- In an air-line lubricator, oil climbs a tube from the bowl into the body. This piece holds the tube and is the seat of the check ball that keeps the oil from sinking back.
- Datum: the inner end of the body's socket; the socket opens downwards.
- Socket: 5.0 mm bore in cast zinc, narrowing to 4.8 mm over the last 0.6 mm; its mouth is 6.2 mm below the datum.
- Ball: 3 mm, stainless steel, in a 3.5 mm chamber that reaches 4 mm above the datum. It needs at least 1.5 mm of lift.
- Tube: soft polyurethane, 5 mm outside, 3 mm bore, about 76 mm long, hanging free. It must not slip off.
- VG32 oil at a few drops a minute.
- 20,000 a year.

A ball seals only on a smooth, round seat, concentric with the bore. Turned brass gives that in one chucking, together with the outside, and free-cutting bar keeps the part quick to make.

The shank is 5.025 mm, a press of 0.025 mm in the socket, and needs no thread or glue. It starts at 4.6 mm, as a lead that enters the socket's narrow end.

The seat is a 45° cone from 3.2 down to 1.8 mm. A 3 mm ball touches it at 2.1 mm diameter, well inside both edges, and keeps 2 mm of lift. The 1.8 mm bore is ample for drops.

Below the shank a 3.1 mm neck fills the tube's bore, and a 3.6 mm barb stretches it by 0.3 mm a side. The barb then tapers to 2.8 mm, so the tube starts easily by hand and butts against the shank.

The part in build123d (millimetres):

```python
"""Siphon nipple. The inner end of the body's socket, the brief's datum, is at z = -3; the tube hangs towards -z."""

from build123d import *

SIPHON_BORE = 3
SIPHON_TOP_Z = -9.7
SOCKET_D, SOCKET_FIT, SOCKET_Z, NIPPLE_BORE, BALL_SEAT_D, BARB_D, BARB_Z, NIPPLE_END_Z = 5, 0.025, -3, 1.8, 3.2, 3.6, -12.7, -16


def turned(*outline, mode=Mode.ADD, at=Location()):
    """Revolves corners (diameter, z) or (diameter, z, radius) about the z axis of at."""
    with BuildSketch() as section:
        Polygon(*[(d / 2, z) for d, z, *_ in outline], align=None)
        for d, z, radius in (corner for corner in outline if len(corner) == 3):
            fillet(section.vertices().sort_by_distance((d / 2, z, 0))[0], radius)
    return revolve(at * (Plane.XZ * section.sketch), Axis.Z.located(at), mode=mode)


NIPPLE = [(SOCKET_D - 0.4, SOCKET_Z), (SOCKET_D + SOCKET_FIT, SOCKET_Z - 1.2), (SOCKET_D + SOCKET_FIT, SIPHON_TOP_Z), (SIPHON_BORE + 0.1, SIPHON_TOP_Z), (SIPHON_BORE + 0.1, BARB_Z),
          (BARB_D, BARB_Z), (SIPHON_BORE - 0.2, NIPPLE_END_Z)]

with BuildPart() as nipple:
    turned((BALL_SEAT_D, SOCKET_Z), *NIPPLE, (NIPPLE_BORE, NIPPLE_END_Z), (NIPPLE_BORE, SOCKET_Z - (BALL_SEAT_D - NIPPLE_BORE) / 2))

result = nipple.part
```
